One knob switches a kitchen machine on and sets its speed. It turns through 270 degrees and is used with wet fingers, so it needs a good grip, and its setting must be readable.

It goes on a potentiometer shaft 6 mm across, split, with 18 teeth 0.3 deep, which ends 16 above the panel. Round the shaft, on the panel, lie the bush (10 across, 5.5 high) and a hexagon nut, 16 across flats and 5 high. The panel has a raised ring with a 38 mm opening, 1 high, and the knob must turn inside that outline without rubbing on the panel.

It should push on by hand and stay on. Finger torque is the only load. Volume: 10,000 a year.

The nut measures 18.5 over its corners, so the knob has to be a hollow cap rather than a solid plug. I mould it in ABS with a 2 mm wall, 17 high, parted under its skirt. The skirt is 36 across, 1 inside the ring's opening all round, and runs 1 above the panel.

A central boss takes the toothed shaft. Its socket is 6 deep and measures 5.9 at its end against the shaft's 6.0, and opens slightly toward the mouth. The mouth leads the teeth in, and the last millimetres grip. The boss ends 10 above the panel, well over the bush.

The grip narrows from 29 to 27 across, which gives the mould its draft. Twelve flutes, about 0.5 deep, hold wet fingers. A groove 7 long in the top face shows the setting.

CAD program (CadQuery, mm):

```python
"""Knob; z = 0 is the skirt's lower edge, 1 above the panel."""

import math
import cadquery as cq

POT_SHAFT = 6
POT_TEETH = 18
KNOB_R = 14.5
KNOB_SKIRT_R = 18
KNOB_H = 17
KNOB_SEAT, FLUTES = 6, 12


def outline(*points):
    """A sketch through corners (u, v), or (u, v, fillet radius)."""
    corners = [p[:2] for p in points]
    sketch = cq.Sketch().polygon([*corners, corners[0]])
    for u, v, radius in (p for p in points if len(p) == 3):
        sketch = sketch.vertices(cq.selectors.NearestToPointSelector((u, v, 0))).fillet(radius).reset()
    return sketch


def parallel(line, t):
    """The line moved t to its left, with concentric fillets and square ends."""
    ways = [(cq.Vector(*b[:2]) - cq.Vector(*a[:2])).normalized() for a, b in zip(line, line[1:])]
    normals = [cq.Vector(-w.y, w.x) for w in ways]
    first, last = (
        cq.Vector(1 / n.x, 0) if abs(n.x) > abs(n.y) else cq.Vector(0, 1 / n.y) for n in (normals[0], normals[-1])
    )
    steps = [first, *((a + b) * (1 / (1 + a.dot(b))) for a, b in zip(normals, normals[1:])), last]
    turns = [0, *(math.copysign(t, a.cross(b).z * t) for a, b in zip(ways, ways[1:])), 0]
    return [(p[0] + t * s.x, p[1] + t * s.y, *(max(r - k, 0.5) for r in p[2:])) for p, s, k in zip(line, steps, turns)]


def wall(line, t):
    """The section of a wall that lies left of the line."""
    return outline(*line, *parallel(line, t)[::-1])


def shaft_section(d, z):
    points = []
    for i in range(2 * POT_TEETH):
        r, angle = d / 2 - 0.3 * (i % 2), math.pi * i / POT_TEETH
        points.append(cq.Vector(r * math.cos(angle), r * math.sin(angle), z))
    return cq.Wire.makePolygon(points, close=True)


knob = (
    cq.Workplane("XZ")
    .placeSketch(
        wall([(KNOB_SKIRT_R, 0), (KNOB_SKIRT_R - 0.05, 2.5, 1), (KNOB_R, 4, 1), (KNOB_R - 1, KNOB_H, 2.5), (0, KNOB_H)], 2)
    )
    .revolve(360, (0, 0, 0), (0, 1, 0))
)
boss = cq.Solid.makeCone(
    POT_SHAFT / 2 + 1.2, POT_SHAFT / 2 + 1.3, KNOB_SEAT + 1, pnt=cq.Vector(0, 0, KNOB_H - KNOB_SEAT - 2)
)
knob = knob.union(cq.Workplane(obj=boss))

# the seat widens towards its mouth
section = shaft_section(POT_SHAFT - 0.1, KNOB_H - 2)
mouth = section.offset2D(KNOB_SEAT * math.tan(math.radians(0.55)), "intersection")[0]
mouth = mouth.moved(cq.Location(cq.Vector(0, 0, -KNOB_SEAT)))
knob = knob.cut(cq.Workplane(obj=cq.Solid.makeLoft([section, mouth], True)))

flute = cq.Solid.makeCone(1.8, 2.7, KNOB_H - 5)
grip = (
    cq.Workplane("XY", origin=(0, 0, 5))
    .polarArray(KNOB_R + 1.2, 180 / FLUTES, 360, FLUTES)
    .eachpoint(lambda loc: flute.moved(loc), useLocalCoordinates=True)
)
pointer = cq.Workplane("XY", origin=(0, KNOB_R / 2, KNOB_H - 0.5)).box(1.2, 7, 0.5, centered=(True, True, False))

result = knob.cut(grip).cut(pointer)
```
